Design the housing at the end of a spraying drone's arm, which joins the motor to the tube and shelters the speed controller. Datum: where the rotor's axis crosses the arm's axis; x outboard, z up, mm.

The 35 mm tube comes from inboard and ends at x -47.5, with 3.2 holes on top at x -62 and -78. The motor base sits at z 13, the bottom cover at z -13. The motor is 88 across, and its bell turns from z 17 up, so whatever rises beside it must stay clear. Both have spigots of 82.25, 2.5 deep on the motor and 1 on the cover, and share four M3 x 30 screws at radius 35 on the diagonals. The controller, 44 x 40 x 13, stands on the cover with plugs and lead loops round it, and cooling air rises past it. Leads enter from the tube through a 19 mm grommet.

The rotor lifts with 150 N and twists with up to 5 N m. Annual need: 1,200. The motor must come off without loosening the tube.

Lift at the rotor makes 150 x 0.092 = 13.8 N m at the mouth of the tube socket. The socket must pass this to the tube, and the motor's seat must stay square to the arm. One piece milled from 6061-T6 plate does both, and leads heat away from the controller.

The body is a ring, 86 mm outside and 26 mm high. Its room is 81.8 mm across, a wall of 2.1 mm, so controller, plugs and air share as much space as possible. Only four lobes stand into it, for the long M3 screws. These clamp cover, ring and motor together, so the ring needs no threads for them. Shallow 82.4 mm registers above and below centre both neighbours.

The socket holds 44.5 mm of the tube. It is slit underneath for 27 mm from its mouth, where it grips, pinched by two M3 screws in ears; the rest is a close sliding fit; two more M3 screws from above enter the tube's holes, which sets the motor upright and stops the pod turning. Blends of 5.5 mm join socket and ring, where the bending passes. A 19 mm hole takes the grommet.

The part in FreeCAD (millimetres):

```python
"""Pod."""

import math
import FreeCAD as App
import Part
from FreeCAD import Vector

SLEEVE_D = 39
SLEEVE_BORE = 35.1
SLEEVE_FLAT = 20.6
EAR_W, EAR_DROP, EAR_SCREW_Z, EAR_BLEND, EAR_L, SLIT_W, SLIT_PAST = 13, 28.5, -25, 6.5, 10, 2.5, 7  # the slit runs past the ears
POD_D, POD_BORE, POD_H, POD_STEP, POD_SEAT, POD_END, POD_BLEND = 86, 82.4, 26, -45.5, -47, -92, 5.5
POD_ROOM, POD_BOLT_R, POD_LOBE_R, POD_CABLE, POD_PINS, POD_EAR_L = 81.8, 35, 4, 19, (-62, -78), 20
COVER_SPIGOT = 1
BASE_SPIGOT = 2.5
CLEAR = {3: 3.4, 4: 4.5, 5: 5.5}
UP = Vector(0, 0, 1)
DOWN = Vector(0, 0, -1)
OUT = Vector(1, 0, 0)
IN = Vector(-1, 0, 0)
LEFT = Vector(0, 1, 0)


def polar(r, a):
    return r * math.cos(math.radians(a)), r * math.sin(math.radians(a))


def mirrored(points):
    """The right half of an outline, bottom to top, closed by its mirror image."""
    return points + [(-x, y) for x, y in reversed(points) if x]


def block(x, y, z):
    """A box between two values on each axis."""
    return Part.makeBox(max(x) - min(x), max(y) - min(y), max(z) - min(z), Vector(min(x), min(y), min(z)))


def rod(at, way, d, length):
    return Part.makeCylinder(d / 2, length, Vector(*at), way)


def sleeve(root, end, ear):
    """The sleeve from root to its mouth at end; the keel stays only at the mouth, and is a low rib behind it.

    It has a ridge on top for its pin screws and a keel for its ears.
    """
    body = rod((root, 0, 0), IN, SLEEVE_D, root - end)
    keel = block((end, root), (-EAR_W / 2, EAR_W / 2), (-EAR_DROP, 0))
    body = body.fuse(keel).removeSplitter()
    corners = [
        e for e in body.Edges
        if abs(abs(e.CenterOfMass.y) - EAR_W / 2) < 0.01 and -SLEEVE_D / 2 < e.CenterOfMass.z < -10
    ]
    body = body.makeFillet(EAR_BLEND, corners)
    outline = mirrored([(0, 0), polar(SLEEVE_D / 2 - 0.1, 58), (4, SLEEVE_FLAT)])
    points = [Vector(root, y, z) for y, z in outline]
    ridge = Part.Face(Part.makePolygon(points + points[:1])).extrude(Vector(end - root, 0, 0))
    body = body.fuse(ridge).removeSplitter()
    return body.cut(block((root, end + ear), (-SLEEVE_D / 2, SLEEVE_D / 2), (-EAR_DROP, -SLEEVE_FLAT)))


def socket(seat, end, ear):
    """The bore for the 35 mm tube, its lead-in and the slit."""
    tube = rod((seat, 0, 0), IN, SLEEVE_BORE, seat - end)
    lead_in = Part.makeCone(SLEEVE_BORE / 2, SLEEVE_BORE / 2 + 0.4, 0.4, Vector(end + 0.4, 0, 0), IN)
    slit_x = end + ear + SLIT_PAST - SLIT_W / 2
    slit = block((end - 1, slit_x), (-SLIT_W / 2, SLIT_W / 2), (-EAR_DROP, -EAR_DROP / 2))
    slit = slit.fuse(rod((slit_x, 0, -EAR_DROP), UP, SLIT_W, EAR_DROP / 2)).removeSplitter()
    return [tube, lead_in, slit]


def ear_holes(x, z, width=EAR_W):
    """Clear through the first ear, tapped through the second."""
    return [
        rod((x, -width / 2, z), LEFT, CLEAR[3], width / 2 - 0.6),
        rod((x, 0, z), LEFT, 3, width / 2),
    ]


def pin_hole(x):
    return rod((x, 0, SLEEVE_FLAT), DOWN, 3, 3.2)


POD_EARS = (POD_END + EAR_L / 2, POD_END + POD_EAR_L - EAR_L / 2)
POD_HOLES = [*(pin_hole(x) for x in POD_PINS), *(h for x in POD_EARS for h in ear_holes(x, EAR_SCREW_Z))]
POD_BOLTS = [polar(POD_BOLT_R, a) for a in (45, 135, 225, 315)]
POD_TOP = POD_H / 2

pod = rod((0, 0, -POD_TOP), UP, POD_D, POD_H)
step = block((POD_STEP, 0), (-(SLEEVE_D + 1) / 2, (SLEEVE_D + 1) / 2), (-POD_TOP, POD_TOP))
pod = pod.fuse(step).removeSplitter()
corners = [
    e for e in pod.Edges
    if abs(e.CenterOfMass.z) < 0.01 and e.BoundBox.ZLength > POD_H - 0.1 and POD_STEP + 1 < e.CenterOfMass.x < -10
]
pod = pod.makeFillet(POD_BLEND, corners)
pod = pod.fuse(sleeve(POD_STEP, POD_END, POD_EAR_L)).removeSplitter()

# The room, with a lobe left standing around each bolt
room = rod((0, 0, -POD_TOP), UP, POD_ROOM, POD_H)
lobe = rod((POD_BOLT_R, 0, -POD_TOP), UP, 2 * POD_LOBE_R, POD_H)
lobe = lobe.fuse(
    block((POD_BOLT_R, POD_BOLT_R + 2 * POD_LOBE_R), (-POD_LOBE_R, POD_LOBE_R), (-POD_TOP, POD_TOP))
).removeSplitter()
for a in (45, 135, 225, 315):
    room = room.cut(lobe.rotated(Vector(0, 0, 0), UP, a))
room = room.removeSplitter()
corners = [
    e for e in room.Edges
    if abs(e.CenterOfMass.z) < 0.01
    and e.BoundBox.ZLength > POD_H - 0.1
    and math.hypot(e.CenterOfMass.x, e.CenterOfMass.y) > POD_ROOM / 2 - 0.1
    and abs(e.CenterOfMass.y) > 1
]
room = room.makeFillet(4.2, corners)

cuts = [
    room,
    rod((0, 0, POD_TOP), DOWN, POD_BORE, BASE_SPIGOT),
    rod((0, 0, -POD_TOP), UP, POD_BORE, COVER_SPIGOT),
    *socket(POD_SEAT, POD_END, POD_EAR_L),
    rod((POD_SEAT, 0, 0), OUT, POD_CABLE, 12),
    *POD_HOLES,
    *(rod((x, y, POD_TOP), DOWN, CLEAR[3], POD_H) for x, y in POD_BOLTS),
]
for tool in cuts:
    pod = pod.cut(tool)

result = pod.removeSplitter()
Part.show(result)
```
